A strip potentiometer, 1.6 mm thick, lies in a bed on the underside of a bracket. It must be held against the far end of that bed, so that its zero doesn't wander. This small part does so from the strip's front end.

Distances run forward from the strip's end, and inward from the bed's floor:
- The bed continues forward as a recess 7.2 mm wide and 1.6 mm deep.
- An M2 x 5 cap screw comes through the bracket's remaining 1.4 mm, in a slot along the strip. It stands 3.3 mm forward, 1 mm off the recess's centre line toward the bracket's edge.
- Neighbouring parts leave free space from -0.5 to 8.5 mm, and at least 4 mm inward.
- The part is fitted before the bracket is mounted. After that there is no access from inside for a nut or a tool.

Load: a light push by hand when fitting. 24 a year.

No tool reaches the inner side of the mounted bracket, so the part has to be its own nut. It is a small plate with an M2 thread, drawn up against the recess by the screw from outside.

It measures 8 x 7 mm. The 7 mm width has 0.2 mm of play in the recess, whose walls stop it from turning as the screw is tightened. The 8 mm length leaves 0.5 mm to the nearest part in front. The thread sits off centre, 3.3 mm from the edge that butts on the strip, to match the slot.

Thickness is 3 mm, which gives the M2 thread seven turns. The plate then stands 1.4 mm out of the recess, and the screw's tip 0.6 mm further, within the free space.

It is laser-cut from 3 mm 6061 sheet with 1 mm corners, then drilled and tapped. The fitter pushes it against the strip and tightens the screw.

CAD program (FreeCAD, mm):

```python
"""Strip clamp. It holds the potentiometer against the rear end of its bed; the origin is its thread's mouth, on the bed's floor.
X runs toward the strip and Z outward, both against the brief's distances."""

import FreeCAD as App
import Part
from FreeCAD import Vector

SMALL = 2
SENSOR_SCREWS = 10
POT_END = 30
POT_LENGTH = 50
POT_W = 15
ADJUST_X = -23.3
STRIP_CLAMP = (8, 7, 3)  # length, width, thickness; it lies in a recess and butts on the strip's end


def hole(d, depth):
    return Part.makeCylinder(d / 2, depth, Vector(0, 0, -depth))


STRIP_CLAMP_AT = (POT_END - POT_LENGTH - STRIP_CLAMP[0] / 2, (POT_W - STRIP_CLAMP[1]) / 2)
STRIP_CLAMP_OFFSET = (STRIP_CLAMP_AT[0] - ADJUST_X, STRIP_CLAMP_AT[1] - SENSOR_SCREWS / 2)

corner = Vector(
    STRIP_CLAMP_OFFSET[0] - STRIP_CLAMP[0] / 2,
    STRIP_CLAMP_OFFSET[1] - STRIP_CLAMP[1] / 2,
    -STRIP_CLAMP[2],
)
clamp = Part.makeBox(*STRIP_CLAMP, corner)
upright = [e for e in clamp.Edges if abs(e.CenterOfMass.z + STRIP_CLAMP[2] / 2) < 1e-6]
clamp = clamp.makeFillet(1, upright)
clamp = clamp.cut(hole(SMALL, STRIP_CLAMP[2]))

result = clamp
Part.show(result)
```
